- This part carries a robot joint's torque from the gear to the next link: 150 N m at peak, 220 N m in a hard stop.
- Datum: the seam between joint and link; z points into the joint.
- Gear ring: 85 mm across, face at z -0.5, sixteen M4 threads on a 77 mm circle.
- Link: recess of 113 mm, floor at z -5.5, ten M4 hexagon screws on a 102 mm circle with 8 mm washers, tightened to 2.4 N m. They are already started in the link when the joint arrives.
- Shaft bearing: 37 mm across, from z -7.5 to -0.5, with a 1 mm spring washer below it.
- A wire tube with a 17.03 mm end is held on the axis.
- Grease enters from the rim at z -3, midway between two of the link's screws, and must reach the gear teeth near radius 30 mm. An M3 screw through the link's wall then shuts the way, and needs its thread in this part's rim.
- Room beyond the recess: 49 mm across, to z -14.5.
- 9,000 a year.

Torque comes in on a 77 mm circle and leaves on one of 102 mm, so the part is a disc with a hub. It is turned from 6061-T6, which keeps all its centring seats true to each other, and then milled and drilled.

The disc is 112.9 mm across and 5.5 mm thick, and fills the link's recess. Each outer screw gives about 2.4 / (0.2 × 0.004) = 3,000 N. At a friction of 0.15, ten of them hold 10 × 3,000 × 0.15 × 0.051 = 230 N m, just above the hard stop.

Since those screws are already in place, the disc has keyholes. The heads pass 8.6 mm holes, and a 10° twist brings the shanks into 4.5 mm slots.

A 43 mm hub reaches to z -12.5. It holds the bearing and its washer in an 8 mm deep bore, and the tube in a 17 mm hole. Countersunk seats take the gear screws. A radial drilling and a 2 mm cross hole lead the grease in.

The model, in build123d:

```python
"""Large output flange.

z = 0 is the middle of the joint, so the seam, the brief's datum, lies at z = -70.65; z points into the joint in both.
Many of the values below, and their comments, belong to the joint's other parts."""

import math
from types import SimpleNamespace
from build123d import *

RECESS = 5.5  # a port's recess, which pilots the neighbour's flange
FLANGE_T, WASHER_T, RING_PILOT = 5.5, 0.5, 2
CENTRE_PLAY = 0.02
NECK_PLAY = 0.1
LEAD_IN = 0.4
GREASE_BACK = 3  # grease screw, behind the seam
SLIDE_RING_PLAY = 0.2
PRELOAD_GAP = 1  # working height of the wave washers
WHEEL_UP = 3.6
WHEEL_T = 1.5
LINING_T = 0.6
PRESSURE_T = 0.6
SHIM_T = 0.5
PIN_L = 11
PIN_UP = 0.5
SPRING_FITTED = 7
SOLENOID_AXIS = 6.3
LOW_POST = 12
MID_POST = 20
BOARD_T = 1.6
HEAD_DEEP = 13
HEAD_H = 10.5
HEAD_LAP = 3
BLOCK_T = 4
BLOCK_DEEP = 7
DISC_T = 0.6
READER_T = 3.5
MAGNET_T, MAGNET_GAP, MAGNET_SET = 5.5, 0.5, 1.1  # the ring slides this far each way, and is set to its gap by a gauge laid on the standoffs
GROMMET_LIP = 1.2
STEADY_UP = 0.5
STEADY_FLOAT = 0.8
CLEAR = {2: 2.4, 2.5: 2.9, 3: 3.4, 4: 4.5, 5: 5.5, 6: 6.6, 8: 9}


def joint_size(**given):
    """One size of joint, with the heights that follow from its parts."""
    j = SimpleNamespace(**given)
    j.r = j.d / 2
    j.step = j.port + j.seam
    j.flange_face = -j.seam - RECESS
    j.flange_back = j.flange_face + FLANGE_T
    j.mouth = j.flange_back + WASHER_T + 0.7 * j.m + 0.4
    j.slide_end = j.mouth + j.slide_lap
    j.neck_end = j.slide_end + WASHER_T + 0.7 * j.m  # the slide ring goes back until it bares the screw heads
    j.slide_r = (j.neck + SLIDE_RING_PLAY + j.d) / 4
    j.ring_face = j.flange_face + 5
    j.seat = j.ring_face + j.gear_l
    j.hub_floor = j.ring_face - j.bearing_w - PRELOAD_GAP
    j.hub_end = j.hub_floor - j.m
    j.motor_floor = j.seat + j.seal_w + 1
    j.stack_z = j.motor_floor + 1 + j.winding
    j.shield_z = j.stack_z + j.stack + j.winding + 1
    j.deck = j.shield_z + j.bearing_w + 1.5
    j.wheel_z = j.deck + WHEEL_UP
    j.lining_z = j.wheel_z - LINING_T
    j.hub_bore = j.shaft - 0.2  # the rear bearing passes freely over the brake hub's seat
    j.pressure_z = j.wheel_z + WHEEL_T + LINING_T
    j.shim_z = j.pressure_z + PRESSURE_T + PRELOAD_GAP
    j.clip_z = j.shim_z + SHIM_T - 0.1
    j.hub_top = j.clip_z + j.clip_t + 2.5
    j.spring_z = j.deck + PIN_UP - PIN_L - SPRING_FITTED
    j.board_z = j.deck + LOW_POST
    j.board_top = j.board_z + BOARD_T
    j.board_r = j.room / 2 - 0.5
    j.head_z = j.board_top + BLOCK_T
    j.head_r = j.disc_d / 2 - HEAD_LAP + HEAD_DEEP - BLOCK_DEEP / 2
    j.disc_z = j.head_z + (HEAD_H - DISC_T) / 2
    j.tail_r = (j.shaft - 1) / 2
    j.cover_z = j.board_top + MID_POST
    j.magnet_top = j.cover_z - READER_T - MAGNET_GAP
    j.magnet_stop = j.magnet_top - MAGNET_T - MAGNET_SET
    j.steady_z = j.cover_z + STEADY_UP
    j.tube_top = j.steady_z + j.steady_w
    j.roof_z = j.tube_top + STEADY_FLOAT + GROMMET_LIP
    j.tab_x = j.pin_r - SOLENOID_AXIS
    j.flat = min(j.step + j.hub_end - 2, j.board_r - 1)  # clears the hub of the next joint
    return j


LARGE = joint_size(
    name="Large", d=116, port=65.2, seam=70.65, rim=35.2, neck=113, room=110, m=4, bolts=10, pcd=102, keyhole=8.6, twist=10, port_thread=9.2, slide_lap=2.5,
    cap=((57.7, 63.5, -57.3, 34), (57.3, 68.6, -56.6, 53.6), (46, 68.2, -40, 56)),
    post_r=49, posts={45: 20, 205: 8, 315: 20},
    gear_d=110, gear_t=22, gear_l=30.5, gear_pcd=102, gear_bolts=12, gear_screw=30, ring_d=85, ring_pcd=77, ring_bolts=16, spline_d=63.5, cam_t=11,
    bearing="6805", shaft=25, bearing_d=37, bearing_w=7, inner_ring=28.8, shaft_bore=20, cam_bore=28, seal=30, seal_d=37, seal_w=4,
    stator=76, stack=20, winding=4, stator_bore=55, rotor_bore=42, stator_rim=2, hub=43, tube=18, tube_bore=13,
    steady="6702", steady_bore=15, steady_d=21, steady_w=4, steady_ring=16.8, cap_ribs=(14, 125, 235, 346),
    pocket_r=45, pocket_floor=41, pocket_low=-27, shield_r=48, shield_screws=(65, 165, 235, 295), shield_screw=16,
    brake_newtons=125, pin_r=42, arm_root=7.5, arm_fillet=12, wheel_bore=30, shim_d=42, clip_groove=28.6, clip_t=1.5, clip_b=3.5, clip_lug=5, clip_gap=4.2, disc_d=60, magnet_d=30,
    plug_r=46, plugs=dict(J1=64, J2=80, J3=-19, J4=-33, J5=24, J6=159, J7=266, J8=286, J9=96), rated_amps=10.5, motor_wire="AWG18",
    rated=67, peak=150, motor_nm=1.6, grams=dict(flexspline=500, ring=670, cam=110, stator=345, rotor=150, bearing=21, steady=3.4))


def polar(r, angle, z=0.0):
    return (r * math.cos(math.radians(angle)), r * math.sin(math.radians(angle)), z)


def circle_of(pcd, count, z=0.0, start=None):
    """Points on a bolt circle; the first lies half a pitch from x."""
    return [polar(pcd / 2, (180 / count if start is None else start) + 360 * k / count, z) for k in range(count)]


def turn(angle):
    return Rot(0, 0, angle)


def up(z):
    return Pos(0, 0, z)


FLIP = Rot(180, 0, 0)
SIDEWAYS = Location(Plane((0, 0, 0), x_dir=(0, 0, 1), z_dir=(1, 0, 0)))  # z along x, x along z
UNDER = (Align.CENTER, Align.CENTER, Align.MAX)


def radial(r, angle, z):
    """A place on a round wall, with z pointing outward."""
    return turn(angle) * Pos(r, 0, z) * SIDEWAYS


def chamfered(points):
    """The corners of an outline; a third number on a corner is its chamfer."""
    out = []
    for before, p, after in zip(points[-1:] + points[:-1], points, points[1:] + points[:1]):
        if len(p) == 2:
            out.append(p)
        else:
            out += [tuple(p[i] + (q[i] - p[i]) * p[2] / math.dist(p[:2], q[:2]) for i in (0, 1)) for q in (before, after)]
    return out


def outline(points, plane=Plane.XZ):
    corners = chamfered(list(points))
    if sum(a[0] * b[1] - a[1] * b[0] for a, b in zip(corners, corners[1:] + corners[:1])) < 0:
        corners.reverse()
    return Face(Wire.make_polygon([plane.from_local_coords(p) for p in corners]))


def drill(places, d, depth, pointed=False):
    """Holes in the part being built, down each place's z."""
    with Locations(*places):
        Cylinder(d / 2, depth, align=UNDER, mode=Mode.SUBTRACT)
        if pointed:
            with Locations(up(-depth)):
                Cone(0, d / 2, 0.3 * d, align=UNDER, mode=Mode.SUBTRACT)


def from_below(points):
    return [Pos(*p) * FLIP for p in points]


def countersink(places, m, depth):
    """Clearance holes with seats for ISO 10642 heads."""
    drill(places, CLEAR[m], depth)
    with Locations(*places):
        Cone(m / 2, 1.12 * m, 0.62 * m, align=UNDER, mode=Mode.SUBTRACT)


def keyholes(j):
    """Bayonet tracks for the hexagon heads."""
    with BuildSketch(mode=Mode.PRIVATE) as tracks:
        with PolarLocations(j.pcd / 2, j.bolts, 180 / j.bolts + j.twist):
            Circle(j.keyhole / 2)
        for k in range(j.bolts):
            first = (k + 0.5) * 360 / j.bolts
            SlotArc(Edge.make_circle(j.pcd / 2, start_angle=first, end_angle=first + j.twist), CLEAR[j.m])
    return tracks.sketch


def cut_keyholes(j, z, thick=FLANGE_T):
    """The tracks, and the grease screw's thread, in a flange whose outer face is at z."""
    extrude(up(z) * keyholes(j), thick, dir=(0, 0, 1), mode=Mode.SUBTRACT)
    drill([radial(j.neck / 2, 0, z + RECESS - GREASE_BACK)], 3, 6)


def output_flange_section(j):
    """The front bearing is bonded into its bore while the wave washer sets its preload."""
    seat, edge, pilot, bore = j.tube / 2 - 0.5, (j.neck - NECK_PLAY) / 2, (j.ring_d + CENTRE_PLAY) / 2, (j.bearing_d + CENTRE_PLAY) / 2
    collar, top = (j.pcd - j.keyhole) / 2 - 0.6, j.ring_face + RING_PILOT
    return [(seat, j.hub_end), (j.hub / 2, j.hub_end, LEAD_IN), (j.hub / 2, j.flange_face), (edge, j.flange_face, LEAD_IN), (edge, j.flange_back),
            (collar, j.flange_back), (collar, top), (pilot, top, LEAD_IN), (pilot, j.ring_face), (bore, j.ring_face, LEAD_IN), (bore, j.hub_floor), (seat, j.hub_floor)]


def grease_radius(j):
    return j.spline_d / 2 - 2.5


LARGE.free = SimpleNamespace(winding=35, motor=46, brake=16, head=16, reader=35, tube=137, J1=62, J9=62, J2=62, J3=36, J4=55)  # free lengths of the wires
j = LARGE

z = -j.seam - GREASE_BACK
with BuildPart() as flange:
    revolve(outline(output_flange_section(j)), Axis.Z)
    cut_keyholes(j, j.flange_face)
    countersink(from_below(circle_of(j.ring_pcd, j.ring_bolts, j.flange_face)), j.m, j.ring_face - j.flange_face)
    drill([radial(j.neck / 2, 0, z)], 2.5, j.neck / 2 - grease_radius(j), pointed=True)  # grease way to the teeth
    drill([(grease_radius(j) + 1, 0, j.ring_face)], 2, j.ring_face - z)

result = flange.part
```
